A gearmotor hangs low beside each drive wheel of our indoor robot, and a batten left on the floor would hit its encoder first. We need something fixed ahead of it that meets the batten instead.

Datum: floor, middle of the robot; x rearward, y outward. The gearmotor fills y 106 to 170, its front end is at x −188 and its lowest point at z 30.5. The robot must still cross 15 mm door sills.

Steel to fix to: the battery tunnel's side at y 95, from z 50 up; the wing's underside at z 154.7; a sill's inner edge at y 154, from z 145 up. The arm's clevis begins at x −240. Ahead, a caster sweeps a radius of 102 about (−345, 203).

The robot weighs 270 kg, travels at 1.1 m/s and can push with about 440 N. Quantity: 1,000 a year.

Between the clevis and the caster's sweep only a few millimetres are free along x, so this has to be a flat plate standing across the lane. I use 4.76 mm S235, laser-cut and then tumbled, since hands reach under here.

Centred at x −243.5, it clears the clevis by 1.1 and the caster's sweep by about 3. The lower edge is at z 27. On a level floor that is 3.5 below the gearmotor, so the plate is hit first, and 12 above a 15 mm sill.

The lower edge runs from y 95 to 170 and covers the gearmotor's full lane. Above z 46 the outer edge slopes in to y 154 and follows the sill's inner edge. The plate can then be welded to tunnel, wing and sill, on three edges. A chamfer clears the bend where tunnel and wing meet. Resistance to a blow at full speed is still to be tested.

CAD program (CadQuery, mm):

```python
"""Deflector. Stands across the gearmotor's lane, welded to tunnel, wing and sill, and meets what lies on the floor first; x runs outward, y is the height above the floor."""

import cadquery as cq

PLATE = 2.28
WING_Z = 157
TUNNEL_Y = 95
UNDER_Z = WING_Z - PLATE
SILL_W = 64
STAY_T = 4.76
DEFLECTOR_Z = 27
ARM_Y = 186
ARM_T = 32
GEAR_HALF = 32
MOTOR_OFF = ARM_T / 2 + GEAR_HALF
MOTOR_Y = ARM_Y - MOTOR_OFF


lane, sill = MOTOR_Y + GEAR_HALF, ARM_Y - SILL_W / 2

p = (
    cq.Workplane("XY")
    .polyline([
        (TUNNEL_Y, DEFLECTOR_Z),
        (lane, DEFLECTOR_Z),
        (lane, 46),
        (sill, 70),
        (sill, UNDER_Z),
        (TUNNEL_Y + 5, UNDER_Z),
        (TUNNEL_Y, UNDER_Z - 5),
    ])
    .close()
    .extrude(STAY_T / 2, both=True)
)

for u, v, r in [(TUNNEL_Y, DEFLECTOR_Z, 5), (lane, DEFLECTOR_Z, 5), (lane, 46, 10), (sill, 70, 20)]:
    p = p.edges(cq.selectors.NearestToPointSelector((u, v, 0))).fillet(r)

result = p
```
